Seats a 17 g robot on a walking toy and presses its tyres on two drums. Datum: robot's axis at its tyres' underside; y rearward, mm.
- Robot: shell 32 across, with bulges of radius 3.8 at (±12, 7.5); tyres at x ±11.5, y 4. Sprung front tab 3 wide, z 2.4 to 3.8, out to y -16.6. Rear ledge at z 26.3, face at y 16.0; screw boss below it to y 16.3. Sensors 5 wide above z 9, at ±29 and ±151 degrees from the front.
- Drums: 33 across, axis y 6.5, z -16.1, x ±7.3 to ±13.8.
- Frame: rests at z -1.9, y -10.5, with a 2.4 peg; rear pads at y 11.5, 0.5 lower. Its spine narrows upward, from 7.2 wide at the drums' axis to 6.9 at the flange's underside, z -6.2.
- Each tyre needs 0.4 N, and at least 0.3 N with 0.3 mm of scatter.
- Robot removable by fingers; 10 N rearward thumb push at z 27.7.
- 30,000 yearly.

The robot's weight gives far less than 0.4 N a tyre, so the saddle has to pull itself down. A leaf 4.8 mm wide is cut in the 1.4 mm floor, and its claws hook under the spine. It is moulded 0.5 mm short, which at an estimated 2.2 N/mm gives 1.1 N. About the front rests that is 1.1 x 8.7 / 14.5 = 0.66 N on the tyres; the weight brings it to 0.8 N, or 0.4 N each. Two more pairs of claws have play and only stop a pull.

The cup follows the robot's outline, with notches for the sensors and wells where the drums rise. A front slot takes the tab. At the rear, a clip 10.8 mm wide carries two teeth that reach 0.9 mm over the ledge, with a groove below them for the screw boss.

ABS, injection moulded, makes spring, claws and clip in one piece. The leaf will creep, and I expect the clip's root to yield near 16 N; both need testing.

CAD program (FreeCAD, mm):

```python
"""Saddle."""

import math
import FreeCAD as App
import Part
from FreeCAD import Vector

DRAFT = 0.8
PIVOT_Y, THROW, LINK, LEG_TOP, LEG_FOOT = 33, 5.5, 38, 19, 16
CRANK_ANGLE = 180
RING_BORE, RING_CORD = 3.5, 2.0
SPINE_W = 7.2
SPINE_UNDER = 9.9
DECK = 14.2
PEG_D = 2.4
PEG_Y = -17
DRUM_D = 33
HOST_Y = -6.5
HOST_R = 16
BULGE_AT, BULGE_R, BULGE_BLEND = (12, 7.5), 3.8, 3.0
TAB_Z = (2.4, 3.8)
TAB_OUT = 16.6
SENSOR_ANGLES = (29, -29, 151, -151)
PORT_Z = (20.2, 26.3)
WHEEL_Y = 4
TYRE_BORE = 8.5
TYRE_CORD = 1.5
DRUM_SQUEEZE = 0.25
TYRE_R = TYRE_BORE / 2 + TYRE_CORD
RIM_Z, RIM_OUT, RIM_IN, KNEE_Z, KNEE_OUT, KNEE_IN = 12.5, 1.55, 0.3, 2.1, 1.3, -0.1  # the bore centres the host's foot within 0.15
SADDLE_WALL, CONE_RUN, WELL_TOP, WELL_X, WELL_FRONT, WELL_REAR = 1.4, 1.5, 1.0, 6.6, -4.4, 12.8
NOTCH_R, NOTCH_LOW, SLOT_W = 2.65, 7.6, 7.0
CLIP_W, CLIP_Y, CLIP_TOP = 10.8, 16.5, 28.2
CLIP_T, CLIP_FOOT, CLIP_GROOVE, CLIP_TOOTH, CLIP_TIP = (2.8, 1.6), 12.0, 7.6, (2.3, 3.6), 15.1  # CLIP_T: from CLIP_Y to the outer face, at the rim and at the top, where the clip is 1.4 thick; the foot ties it to the floor
LEAF_W, LEAF_ROOT, LEAF_Y, LEAF_HEAD, LEAF_SLIT, LEAF_BEND = 4.8, 11.0, -1.8, 5.2, 0.6, 0.5
CLAWS, CLAW_W, CLAW_T, CLAW_BARB = ((LEAF_Y, -LEAF_BEND), (-8.0, 0.2), (-HOST_Y, 0.6)), 3.0, 1.15, 0.45


def meet(a, ra, b, rb, way=1):
    """The point that lies ra from a and rb from b, to the left (way 1) or right (-1) of the line from a to b."""
    d = math.dist(a, b)
    ux, uy = (b[0] - a[0]) / d, (b[1] - a[1]) / d
    along = (ra**2 - rb**2 + d**2) / (2 * d)
    off = way * math.sqrt(ra**2 - along**2)
    return a[0] + along * ux - off * uy, a[1] + along * uy + off * ux


def toward(a, b, far):
    """The point at this distance from a on the line to b."""
    return tuple(p + (q - p) * far / math.dist(a, b) for p, q in zip(a, b))


def middle(a, b, radius):
    """The middle of the short arc from a to b, which bows to the left (radius above 0) or right (below 0)."""
    d = math.dist(a, b)
    rise = math.copysign(abs(radius) - math.sqrt(radius**2 - d**2 / 4), radius)
    return (a[0] + b[0]) / 2 - rise * (b[1] - a[1]) / d, (a[1] + b[1]) / 2 + rise * (b[0] - a[0]) / d


CRANK_0 = (THROW * math.cos(math.radians(CRANK_ANGLE)), THROW * math.sin(math.radians(CRANK_ANGLE)))
RING_R = RING_BORE / 2 + RING_CORD
AXIS_Z = RING_R + LEG_FOOT / LEG_TOP * meet(CRANK_0, LINK, (PIVOT_Y, 0), LEG_TOP)[1]
HOST_Z = AXIS_Z + math.sqrt((DRUM_D / 2 + TYRE_R - DRUM_SQUEEZE) ** 2 - (HOST_Y + WHEEL_Y) ** 2) - TYRE_R
SADDLE_UNDER = AXIS_Z + DECK - HOST_Z
SADDLE_FLOOR = SADDLE_UNDER + SADDLE_WALL


def prism(points, way):
    """A solid that a polygon sweeps along a vector."""
    return Part.Face(Part.makePolygon(points + points[:1])).extrude(way)


def prism_x(points, x, width):
    """A prism along x from (y, z) points, starting at this x."""
    return prism([Vector(x, y, z) for y, z in points], Vector(width, 0, 0))


def prism_y(points, y, width):
    """A prism along y from (x, z) points, starting at this y."""
    return prism([Vector(x, y, z) for x, z in points], Vector(0, width, 0))


def flared_box(x0, x1, y0, y1, z0, z1, angle):
    """A box from z0 to z1 whose sides lean outward by this angle on the way."""
    wires = []
    for z, g in ((z0, 0), (z1, abs(z1 - z0) * math.tan(math.radians(angle)))):
        corners = [Vector(x0 - g, y0 - g, z), Vector(x1 + g, y0 - g, z), Vector(x1 + g, y1 + g, z), Vector(x0 - g, y1 + g, z)]
        wires.append(Part.makePolygon(corners + corners[:1]))
    return Part.makeLoft(wires, True, True)


def host_plan(grow, z):
    """The host's outline, a circle with a bulge over the rear of each wheel, grown outward and lying at height z."""
    origin, r, blend = (0, 0), HOST_R + grow, BULGE_BLEND - grow
    before, behind = (meet(origin, HOST_R + BULGE_BLEND, BULGE_AT, BULGE_R + BULGE_BLEND, way) for way in (-1, 1))
    a, b, c, d = toward(before, origin, blend), toward(before, BULGE_AT, blend), toward(behind, BULGE_AT, blend), toward(behind, origin, blend)
    right = [(a, middle(a, b, blend), b), (b, middle(b, c, -(BULGE_R + grow)), c), (c, middle(c, d, blend), d)]
    left = [tuple((-x, y) for x, y in reversed(arc)) for arc in reversed(right)]
    front = ((-a[0], a[1]), (0, -r), a)
    rear = (d, (0, r), (-d[0], d[1]))
    arcs = [front] + right + [rear] + left
    return Part.Wire([Part.Arc(*[Vector(x, y, z) for x, y in arc]).toShape() for arc in arcs])


def host_form(*rows):
    """A solid through the host's outline at several (growth, height)."""
    return Part.makeLoft([host_plan(*row) for row in rows], True, True)


def saddle_slot():
    """The front slot that takes the host's tab; its floor runs out into the chamfer."""
    return prism_x([(-15.2, TAB_Z[1]), (-TAB_OUT - 3, TAB_Z[1]), (-TAB_OUT - 3, TAB_Z[0] - 1.0), (0.4 - TAB_OUT, TAB_Z[0] - 0.1), (-15.2, TAB_Z[0] - 0.1)],
                   -SLOT_W / 2, SLOT_W)


def saddle_notch(angle):
    """Leaves one of the host's proximity sensors free."""
    low, side = NOTCH_LOW + NOTCH_R, NOTCH_R + 0.1
    lip = side + 0.9
    mx, mz = middle((side, RIM_Z - 1), (lip, RIM_Z), 1.0)

    def at(x, z):
        return Vector(x, 1 - HOST_R, z)

    outline = Part.Wire([
        Part.Arc(at(-NOTCH_R, low), at(0, NOTCH_LOW), at(NOTCH_R, low)).toShape(),
        Part.LineSegment(at(NOTCH_R, low), at(side, RIM_Z - 1)).toShape(),
        Part.Arc(at(side, RIM_Z - 1), at(mx, mz), at(lip, RIM_Z)).toShape(),
        Part.LineSegment(at(lip, RIM_Z), at(-lip, RIM_Z)).toShape(),
        Part.Arc(at(-lip, RIM_Z), at(-mx, mz), at(-side, RIM_Z - 1)).toShape(),
        Part.LineSegment(at(-side, RIM_Z - 1), at(-NOTCH_R, low)).toShape(),
    ])
    return Part.Face(outline).extrude(Vector(0, -4, 0)).rotated(Vector(0, 0, 0), Vector(0, 0, 1), angle)


def clip_groove():
    """Runs down the inside of the clip from its teeth and out through the chamfer: it forms the teeth and clears the host's rear screw"""
    return flared_box(-CLIP_GROOVE / 2, CLIP_GROOVE / 2, CLIP_TIP - 0.4, CLIP_Y + 0.2, PORT_Z[1], SADDLE_UNDER, 0.6)


CLAW_X = SPINE_W / 2  # the claws' inner faces
CLAW_Z = AXIS_Z + SPINE_UNDER - HOST_Z  # the flange that they catch under
LEAF_HALF = CLAW_X + CLAW_T + 0.05  # half the width of the leaf's head


def claw_windows():
    """Openings in the saddle's floor through which the claws' barbs are formed."""
    windows = []
    for y, play in CLAWS:
        for s in (1, -1):
            x = s * (CLAW_X - 0.5)
            windows.append(flared_box(x - 0.5, x + 0.5, y - CLAW_W / 2 - 0.1, y + CLAW_W / 2 + 0.1, CLAW_Z - play, 1.5, DRAFT))
    return windows


def floor_block(width, y0, y1, radius=0):
    """A block as thick as the saddle's floor, with its upright edges rounded."""
    block = Part.makeBox(width, y1 - y0, SADDLE_WALL, Vector(-width / 2, y0, SADDLE_UNDER))
    if radius:
        block = block.makeFillet(radius, [e for e in block.Edges if e.BoundBox.ZLength > SADDLE_WALL / 2])
    return block


def leaf_slits():
    """What frees the leaf and its head from the saddle's floor."""
    front, rear = LEAF_Y - LEAF_HEAD / 2, LEAF_Y + LEAF_HEAD / 2
    slits = floor_block(2 * (LEAF_HALF + LEAF_SLIT), front - LEAF_SLIT, rear + LEAF_SLIT, 0.4 + LEAF_SLIT)
    slits = slits.fuse(floor_block(LEAF_W + 2 * LEAF_SLIT, LEAF_Y, LEAF_ROOT, 0.25)).removeSplitter()
    slits = slits.cut(floor_block(2 * LEAF_HALF, front, rear, 0.4))
    return slits.cut(floor_block(LEAF_W, LEAF_Y, LEAF_ROOT))


def cone(grow, z0, z):
    return grow - CONE_RUN * (z0 - z)


knee_in = KNEE_Z + 0.3
out_low, in_low = cone(KNEE_OUT, KNEE_Z, WELL_TOP), cone(KNEE_IN, knee_in, WELL_TOP)
foot_r, floor_r = HOST_R + cone(KNEE_OUT, KNEE_Z, SADDLE_FLOOR), HOST_R + cone(KNEE_IN, knee_in, SADDLE_FLOOR)

saddle = host_form((out_low, WELL_TOP), (KNEE_OUT, KNEE_Z), (RIM_OUT, RIM_Z))
foot = Part.makeCone(foot_r - 0.1, foot_r, SADDLE_WALL, Vector(0, 0, SADDLE_UNDER))
chamfer = Part.makeCone(foot_r, HOST_R + out_low - 0.1, WELL_TOP - SADDLE_FLOOR, Vector(0, 0, SADDLE_FLOOR))
saddle = saddle.fuse(chamfer).fuse(foot).removeSplitter()

# rear clip, rising from a buttress
clip = prism_x([(CLIP_FOOT, SADDLE_UNDER), (CLIP_Y + CLIP_T[0] - 0.2, SADDLE_UNDER), (CLIP_Y + CLIP_T[0], RIM_Z), (CLIP_Y + CLIP_T[1], CLIP_TOP),
                (CLIP_Y + 0.2, CLIP_TOP), (CLIP_Y, RIM_Z), (CLIP_FOOT, RIM_Z)], -CLIP_W, 2 * CLIP_W)
tongue = prism_y([(-CLIP_W / 2 + 0.2, SADDLE_UNDER), (CLIP_W / 2 - 0.2, SADDLE_UNDER), (CLIP_W / 2, RIM_Z), (CLIP_W / 2 - 0.3, CLIP_TOP),
                  (-CLIP_W / 2 + 0.3, CLIP_TOP), (-CLIP_W / 2, RIM_Z)], 0, 2 * HOST_R)
tongue = tongue.makeFillet(2.0, [e for e in tongue.Edges if e.BoundBox.ZMin > CLIP_TOP - 0.1 and e.BoundBox.YLength > HOST_R])
saddle = saddle.fuse(clip.common(tongue)).removeSplitter()

saddle = saddle.cut(host_form((in_low, WELL_TOP), (KNEE_IN, knee_in), (RIM_IN, RIM_Z)))
saddle = saddle.cut(Part.makeCone(floor_r, HOST_R + in_low - 0.1, WELL_TOP - SADDLE_FLOOR, Vector(0, 0, SADDLE_FLOOR)))

# teeth over the host's port; its rear screw passes between them
for x in (CLIP_TOOTH[0], -CLIP_TOOTH[1]):
    tooth = prism_x([(CLIP_TIP, PORT_Z[1]), (CLIP_Y + 0.5, PORT_Z[1]), (CLIP_Y + 0.5, CLIP_TOP), (CLIP_Y + 0.1, CLIP_TOP), (CLIP_TIP, PORT_Z[1] + 0.4)],
                    x, CLIP_TOOTH[1] - CLIP_TOOTH[0])
    saddle = saddle.fuse(tooth)
saddle = saddle.removeSplitter()
saddle = saddle.cut(clip_groove())
saddle = saddle.cut(saddle_slot())
for angle in SENSOR_ANGLES:
    saddle = saddle.cut(saddle_notch(angle))

# the drums reach up through these cuts to the tyres
plan = Part.Face(host_plan(in_low + 0.8, WELL_TOP)).extrude(Vector(0, 0, 1))
for x in (WELL_X, -WELL_X - HOST_R):
    well = Part.makeBox(HOST_R, WELL_REAR - WELL_FRONT, 4, Vector(x, WELL_FRONT, WELL_TOP - 4))
    saddle = saddle.cut(well)
    saddle = saddle.cut(plan.common(well.translated(Vector(0, 0, 4))))

saddle = saddle.cut(leaf_slits())
for y, play in CLAWS:
    catch = CLAW_Z - play
    for s in (1, -1):
        claw = [(CLAW_X, SADDLE_UNDER), (CLAW_X, catch), (CLAW_X - CLAW_BARB, catch), (CLAW_X - CLAW_BARB, catch - 0.3), (CLAW_X + 0.1, catch - 1.15),
                (CLAW_X + CLAW_T - 0.05, catch - 1.15), (LEAF_HALF, SADDLE_UNDER)]
        saddle = saddle.fuse(prism_y([(s * x, z) for x, z in claw], y - CLAW_W / 2, CLAW_W))
saddle = saddle.removeSplitter()
for window in claw_windows():
    saddle = saddle.cut(window)
saddle = saddle.cut(Part.makeCylinder(PEG_D / 2 + 0.05, SADDLE_WALL, Vector(0, PEG_Y - HOST_Y, SADDLE_UNDER)))

result = saddle.removeSplitter()
Part.show(result)
```
